The fixed arm of a spot-welding gun carries the welding current, and the screws that hold it are live too. A pad on the outside of each aluminium side plate must keep their heads from touching the plate.

From the centre of the arm's pin:
- The pin is 50 mm across and ends 10 mm outside the plate.
- Four M12 screws pass at 62 mm to each side and 36 mm up and down, each with a 24 mm washer and tightened to 20 kN.
- Two 20 mm dowels, 58 mm to each side, end just below the plate's face. The pad must keep them in.
- There is room for 85 mm to each side and 60 mm up and down.
- The welding voltage is low, but spatter and drips are about.
- 600 a year.

The pad must insulate and also stand the screws' pressure without creeping. Under a washer the bearing area is about 309 mm², so 20 kN makes 65 MPa. A soft plastic would flow under that and the screws would go slack. Phenolic laminate carries it across its layers.

It is milled from plate, 10 mm thick, so the pin ends flush with its outer face. The outline is 158 × 104 mm with 8 mm corners. That leaves 4 to 5 mm of laminate outside each washer as a path that spatter has to bridge.

The centre hole is 50.2 mm, a slip fit on the pin, and the pin places the pad. The four screw holes are 13.5 mm. There are no holes over the dowels: the solid laminate covers them and keeps them from working out. The pad is the same on both faces, so one piece fits either side of the gun.

The part in CadQuery (millimetres):

```python
"""Clamp pad."""

import cadquery as cq

CLEARANCE = {3: 3.4, 4: 4.5, 5: 5.5, 6: 6.6, 8: 9, 10: 11, 12: 13.5, 14: 15.5, 16: 17.5, 20: 22}

thick = 10

part = (
    cq.Workplane("XY")
    .box(158, 104, thick, centered=(True, True, False))
    .edges("|Z")
    .fillet(8)
)

part = (
    part.faces(">Z")
    .workplane(origin=(0, 0, thick))
    .hole(50.2)
    .faces(">Z")
    .workplane(origin=(0, 0, thick))
    .rarray(2 * 62, 2 * 36, 2, 2)
    .hole(CLEARANCE[12])
)

result = part
```
